Wanted: a rear door for a robot's elbow housing. Behind it lie a small motor and the harness connectors, so it comes off for service.

Measure from the centre of the opening, seen from behind. The opening is 124 mm wide and 134 high with 22 mm corners, in a flat face of 140 by 150 mm whose outer edges are rounded. M4 threads, 10 mm deep, stand 60 mm to each side and 65 mm up and down. Three lines leave through M20 x 1.5 glands with 24 mm hexagons and 6 mm of thread: the gas hose 34 mm right and 51 up, the wire feeder's lead 4 left and 35 up, and the torch sensor's lead 4 left and 33 down. The glands screw into the door itself. Spatter and dust outside. 1,500 a year.

Nothing here needs a bend or a boss, so the door is a flat piece of 5052-H32 sheet, laser cut, with the three gland threads tapped afterwards.

The glands set the thickness. In 4 mm an M20 x 1.5 thread has 2.7 turns. That is little, but the glands hold only light hoses and leads, and their 6 mm threads go right through. In 2 mm there would be 1.3 turns.

The outline is 134 by 144 mm with 6 mm corners. It laps the opening by 5 mm on every side and stops 3 mm short of the housing's nominal edge, clear of most of its rounding. Four 4.5 mm holes lie over the threads in the corners, where the opening's large radii leave metal.

CAD program (CadQuery, mm):

```python
"""Elbow cover. X points forward, Y to the left and Z up, as seen from behind; the centre of the opening lies at (-177, 0, 125), in the housing's rear face."""

import cadquery as cq

CLEAR = {3: 3.4, 4: 4.5, 5: 5.5, 6: 6.6, 8: 9, 10: 11, 12: 13.5}

ELBOW_BACK = -177
ELBOW_UNDER = 50
ELBOW_TOP = 200
ELBOW_HALF = 70
COVER_T = 4
REAR_THREADS = [(y, z) for y in (10 - ELBOW_HALF, ELBOW_HALF - 10) for z in (ELBOW_UNDER + 10, ELBOW_TOP - 10)]
GLAND_THREADS = [(-34, 176), (4, 160), (4, 92)]


def elbow_cover_blank():
    return (
        cq.Workplane("YZ", origin=(ELBOW_BACK - COVER_T, 0, 0))
        .moveTo(0, (ELBOW_UNDER + ELBOW_TOP) / 2)
        .rect(2 * (ELBOW_HALF - 3), ELBOW_TOP - ELBOW_UNDER - 6)
        .extrude(COVER_T)
        .edges("|X")
        .fillet(6)
        .pushPoints(REAR_THREADS)
        .circle(CLEAR[4] / 2)
        .cutBlind(COVER_T)
    )


cover = elbow_cover_blank().pushPoints(GLAND_THREADS).circle(20 / 2).cutBlind(COVER_T)

result = cover
```
